Design the axle that takes torque from a bevel crown wheel to the two halves of a robot's track drive wheel, one at each end.

Positions along the axle, from the belt's middle:
- Crown wheel: bore 15 mm, hub from -12.5 to +17, one 5 mm keyway. A shim of 0.1 to 1 mm, nominally 0.5, goes behind its -12.5 face to set the backlash.
- Two 6002 bearings, bore 15 mm, at 17 to 26 on each side. The one on the minus side locates the axle.
- A 1 mm shim outside each bearing, then a wheel half from 27 to 42, bore 15 mm, with two opposite 5 mm keyways.

Peak torque is 34 N m at the crown wheel, half of it leaving at each end, in both directions. A wheel half also carries up to 760 N, centred 27.5 mm from the belt's middle. Wheels must come off from outside without opening the gear case. We make 120 a year.

One fixed shoulder has to place the whole stack, so the axle has a single collar, 20 mm across and 4 mm long, from -17 to -13. The locating bearing rests on one side of it, and the shim and crown wheel on the other. M6 screws in both ends clamp everything towards it, each through a washer 32 mm across and 3 mm thick, since their 10 mm heads would sink into the wheels' 15 mm bores.

The axle stops at ±41, 1 mm inside the wheels' faces. With shims from 0.1 to 1 mm that leaves 0.6 to 1.5 mm of draw, so the screw always clamps the wheel and never bottoms on the axle.

It is turned from C45 to 14.98 mm, a hand push fit in the 15 mm bores. A 28 mm key drives from the crown wheel. At each end two opposite keyways run out of the end, so the wheel keys go in from outside.

Between those keyways and round the M6 thread a ring of 9 over 6 mm remains. At 17 N m that ring alone would see 148 MPa in shear. The wheel's load acts only 6 mm from the bearing's middle.

The part in CadQuery (millimetres):

```python
"""Drive axle. The end screws clamp wheels, shims, inner rings and crown wheel against its collar."""

import math
import cadquery as cq

PITCH = {3: 0.5, 4: 0.7, 5: 0.8, 6: 1, 10: 1.5}
EDGE = 0.5  # lead-in chamfers
SLIP = 0.02  # off a shaft that is pushed into its bore by hand
PRESS = 0.02  # off the width of a keyway that its key is pressed into
WHEEL_OUT = 42
DRIVE_NOSE = (26, 27)  # the hub reaches into the gear case's lip: diameter, end
AXLE_D = 15
SPACER_D = 20
END_THREAD = 15  # M6 in the ends of axles and pins
DRIVE_DRAW = 1  # the drive axle's: 0.6 with the thinnest crown shim and 1.5 with the thickest
CROWN_FRONT = -12.5
CROWN_BACK = 17
CROWN_SHIM = (15, 21, 0.5)
WHEEL_KEY = (5, 12, 3, 2.3)
CROWN_KEY = (5, 28, 3, 2.3)


def tan(degrees):
    return math.tan(math.radians(degrees))


def turned(profile):
    """A turned piece, from the (radius, z) corners of its half section."""
    return cq.Workplane("XZ").polyline(profile).close().revolve(360, (0, 0, 0), (0, 1, 0))


def tapped(d, depth):
    """A blind tapped hole down from z = 0, with the drill's run-on and point."""
    core, bottom = (d - PITCH[d]) / 2, -depth - 3 * PITCH[d]
    return turned([(0, 0), (d / 2, 0), (d / 2, -depth), (core, -depth), (core, bottom), (0, bottom - core * tan(20))])


def key_slot(plane, key, length=None, tight=PRESS):
    """A shaft's keyway, DIN 6885 P9; with no tightness, the outline of a round-ended key."""
    return cq.Workplane(plane).slot2D(length or key[1], key[0] - tight)


def keyway_plane(d, key, z, way=1):
    """The floor of a shaft's keyway, which looks along +x, or with way = -1 along -x."""
    return cq.Plane((way * (d / 2 - key[2]), 0, z), (0, 0, 1), (way, 0, 0))


def open_keyway(key):
    """The length of the keyway for a square-ended key: it runs out of the shaft's end."""
    return key[1] + key[0]


WHEEL_KEY_Z, CROWN_KEY_Z = (DRIVE_NOSE[1] + WHEEL_OUT) / 2, (CROWN_FRONT + CROWN_BACK) / 2

r, end, collar = (AXLE_D - SLIP) / 2, WHEEL_OUT - DRIVE_DRAW, CROWN_FRONT - CROWN_SHIM[2]
axle = turned([(0, -end), (r - EDGE, -end), (r, EDGE - end), (r, -CROWN_BACK), (SPACER_D / 2, -CROWN_BACK), (SPACER_D / 2, collar), (r, collar),
               (r, end - EDGE), (r - EDGE, end), (0, end)])
axle = axle.cut(key_slot(keyway_plane(AXLE_D, CROWN_KEY, CROWN_KEY_Z), CROWN_KEY).extrude(5))
for z in (WHEEL_KEY_Z, -WHEEL_KEY_Z):
    for way in (1, -1):
        floor = keyway_plane(AXLE_D, WHEEL_KEY, z + math.copysign(1, z), way)
        axle = axle.cut(key_slot(floor, WHEEL_KEY, open_keyway(WHEEL_KEY) + 2).extrude(5))
thread = tapped(6, END_THREAD).translate((0, 0, end))
axle = axle.cut(thread).cut(thread.mirror("XY"))

result = axle
```
